A bow-shooting robot has a hollow aluminium column, 100 × 100 with a 5 mm wall, and this piece closes its upper end and carries the pivot head. Datum: the tube's axis; x forward, y left, mm.

- The head stands on a 10 mm cap plate and is held by four M8 screws at x −48 and 42, y −60 and −7. Their tips reach 9 below the cap.
- Two 6 mm dowels at x −41 and 35, y −33, pass freely through the cap and locate the head.
- A cable bundle of about 24 × 22 comes up and bends aft into the beam. It needs an opening of 46 × 26 at x −34 to 12, y 18 to 44. One more lead, with its plug, needs 14 diameter at x −3, y −25.

The pivot is 95 above this piece and brings 350 N down and 340 N along x. The beam hangs on the head's left, with the bow at y 195; the head's foot ends at y 15. The upper face must be parallel to the column's foot, because it aims the bow. Covers leave x −68 to 84 and y ±88. Two a year.

Welding pulls any plate out of true, so the accurate work comes last. The blank is laser-cut from 6061 with stock on top and TIG-welded to the tube. Only then is it faced to 10 mm, drilled, tapped and reamed.

At 118 × 131 mm it overhangs the tube by 8 to 10 mm on three sides, which leaves room for the weld. On the right it reaches out 23 mm, because two head screws stand outside the tube there. The screw at x −48, y −7 stands over the tube's wall, so its drill and tap run on 8 mm into the wall. That costs about 8 mm of some 400 mm of weld, which the column can spare.

The sideways load tips the head with 340 × 0.095 = 32 N·m. Over screws 90 mm apart that is about 180 N each. The beam's weight also tips the head to the left. Even with all 350 N at the bow, 180 mm outside the head's foot, that is 350 × 0.18 = 63 N·m, or 420 N more on each of the two right screws, which stand 75 mm from the foot's edge.

Tightening loads the thread far more: 15 N·m pulls about 9 kN. In 6061 softened by the weld, 9 mm of M8 thread holds about 17 kN, so it is enough if the screws are tightened to 15 N·m. The 25 N·m usual in steel would leave almost no margin. The dowel holes are reamed 0.02 mm under size to grip the pins.

The part in CadQuery (millimetres):

```python
"""Column top, drawn in the robot's frame: the tube's axis stands at x 610, y -45, and the finished upper face lies at z 1335."""

import cadquery as cq

DOWEL_FIT = 0.02  # holes for dowels are reamed so much under size where they are pressed in, and over size where they slip

PAD_T = 10
SHROUD_Z = (602, 1345)
CAP_Z = SHROUD_Z[1] - PAD_T
HEAD_X, HEAD_Y = 607, -30
HEAD_SCREW_D = 8
HEAD_SCREWS = [(x, y) for x in (-45, 45) for y in (-75, -22)]
HEAD_DOWEL_D = 6
HEAD_DOWELS = [(-38, -48), (38, -48)]  # they pass clear through the cap


def rounded_block(x0, x1, y0, y1, radius):
    """A block as thick as the cap, with its upright edges rounded."""
    return (
        cq.Workplane("XY", origin=(x0, y0, CAP_Z - PAD_T))
        .box(x1 - x0, y1 - y0, PAD_T, centered=False)
        .edges("|Z")
        .fillet(radius)
    )


# The cables' way up into the beam
loom_way = rounded_block(576, 622, -27, -1, 10)

result = (
    rounded_block(550, 668, -118, 13, 12)
    .cut(loom_way)
    .faces(">Z")
    .workplane(origin=(HEAD_X, HEAD_Y, CAP_Z))
    # The way of the head encoder's lead
    .pushPoints([(0, -40)])
    .hole(14)
    .pushPoints(HEAD_SCREWS)
    .hole(HEAD_SCREW_D)
    .pushPoints(HEAD_DOWELS)
    .hole(HEAD_DOWEL_D - DOWEL_FIT)
)
```
